- Needed: 120 a year, for the bay in which a motor's chain climbs from an axle to the drive shaft.
- It holds the bay's two upright plates, 102 apart, against a vertical force of 28 kN that pushes one up and the other down; both may be taken to stay upright.
- Datum for heights: the ground, in mm. Bay floor 149.
- Station: 92 from the axle's centre, toward the drive shaft.
- The sloping chain passes here. The highest point of its lower run is at 210.5; the lowest point of its upper run, with the tensioner fully in, is at 276.
- The chain's centre plane lies 30 from one plate. It takes up 23.5 on each side of that plane.
- Either plate can be the one near the chain.
- Grease and damp, no impact.

This is a strut that must thread a sloping chain. Between the two runs there are 65.5, and the bar takes 52 of them, from 216 to 268. It stays 5.5 over the lower run and 8 under the upper one.

Bending decides the thickness. The bar is free over 72, next to a 30-wide leg that stands on the floor. With 10 mm plate, 28 kN x 36 / (10 x 52² / 6) = 224 MPa, against 355 for S355. At 6 mm it would be 373 and yield.

The leg keeps to the side away from the chain and welds to its plate from 149 up to 268. Nothing rises above the bar.

Laser cutting gives the whole shape. Being flat, the rib can be turned round when the chain runs near the other plate.

The model, in build123d:

```python
"""Drive rib."""

import math
from build123d import *

HULL_U = 410
SIDE_T = 8
SKIN_T = 4
INSIDE_U = HULL_U - SIDE_T
BELLY_Z = 145
FLOOR_Z = BELLY_Z + SKIN_T
WALL_U = 295
WALL_T = 5
BAY_W = INSIDE_U - WALL_U - WALL_T
RIB_T = 10
RIB_LEG = 30
RIB_TIP = 11
RIB_ROOT_R = 25
DRIVE_RIB_ZS = (216, 268)


def outline(points):
    """A closed face through (x, y) corners; a third number rounds that corner."""
    spots = [Vector(p[0], p[1]) for p in points]
    corners = []
    for k, (point, here) in enumerate(zip(points, spots)):
        back, on = (spots[k - 1] - here).normalized(), (spots[(k + 1) % len(spots)] - here).normalized()
        if len(point) < 3 or not point[2]:
            corners.append((here, None, here))
            continue
        half = math.acos(back.dot(on)) / 2
        run, rise = point[2] / math.tan(half), point[2] / math.sin(half) - point[2]
        corners.append((here + back * run, here + (back + on).normalized() * rise, here + on * run))
    edges = []
    for (start, middle, end), (following, _, _) in zip(corners, corners[1:] + corners[:1]):
        if middle is not None:
            edges.append(Edge.make_three_point_arc(start, middle, end))
        if (following - end).length > 1e-6:
            edges.append(Edge.make_line(end, following))
    face = Face(Wire(edges))
    return face if face.normal_at().Z > 0 else -face


def holes(diameter, places, length=60, rotation=(0, 0, 0), align=Align.CENTER):
    """Round holes in the piece that is being built, each centred on its place."""
    with Locations(*places):
        Cylinder(diameter / 2, length, rotation=rotation, align=align, mode=Mode.SUBTRACT)


def plate(face, thickness, *drilled):
    """A flat piece on z = 0; drilled: (diameter, places) pairs."""
    with BuildPart() as piece:
        extrude(face, thickness, dir=(0, 0, 1))
        for diameter, places in drilled:
            holes(diameter, places)
    return piece.part


bar = DRIVE_RIB_ZS
top = DRIVE_RIB_ZS[1]

# The chain's side has no leg: an ISO 606 16B-1 chain is 36.1 over its pins, and 5.4 more at its connecting link
edge, leg = BAY_W / 2, BAY_W / 2 - RIB_LEG
upper_leg = [(edge - RIB_TIP, top, 4), (leg, bar[1], RIB_ROOT_R)] * (top > bar[1])

result = plate(outline([(-edge, bar[0]), (leg, bar[0], 10), (leg, FLOOR_Z), (edge, FLOOR_Z), (edge, top), *upper_leg, (-edge, bar[1])]), RIB_T)
```
